In a 6 mm gearbox, something has to close the gear stack at the motor end and take the rubbing of three 0.65 mm plastic pins. The pins circle 1.4 mm from the axis at up to 8,400 rpm. The piece lies in a 5.2 mm bore, in a gap 0.1 mm long, between the ring gear's seat and a nylon collar with a 3.0 mm bore. A pinion passes through it: the teeth, 1.44 mm across, must go through freely, but the 2 mm hub behind them must be held back. When a wheel is fitted to the output shaft, the pins push on it with 20 N in total. Quantity: 500,000 a year.

The gap is only 0.1 mm long and pins rub on the piece, which calls for thin, hard sheet, so this is a plain ring of 304 stainless, which also needs no coating in damp air. It is pierced and blanked in one compound die, which keeps hole and rim concentric, and tumbled to take the burr off the running face.

The outside is 5.1 mm, 0.05 mm clear all round in its seat. The 1.7 mm hole leaves 0.13 mm round the pinion's teeth and still overlaps its hub by 0.15 mm. The pins reach in to 1.075 mm from the axis, so they stay wholly on the ring.

The weak point is the 20 N push. Only the outer part of each pin lies over the nylon collar, and the rest bears on an overhanging web. That has to be tested.

CAD program (build123d, mm):

```python
"""Wear shim. Lid of the gear stack, clamped between ring and adapter; the pinion's hub cannot pass its bore."""

from build123d import *

SHIM_D, SHIM_BORE, SHIM_T = 5.1, 1.7, 0.1
FROM_BASE = (Align.CENTER, Align.CENTER, Align.MIN)


def rod(d, z0, z1, mode=Mode.ADD):
    """A cylinder from z0 to z1, as a feature of the part being built."""
    with Locations((0, 0, z0)):
        Cylinder(d / 2, z1 - z0, align=FROM_BASE, mode=mode)


d = SHIM_D
bore = SHIM_BORE
length = SHIM_T

with BuildPart() as ring:
    rod(d, 0, length)
    rod(bore, 0, length, Mode.SUBTRACT)

result = ring.part
```
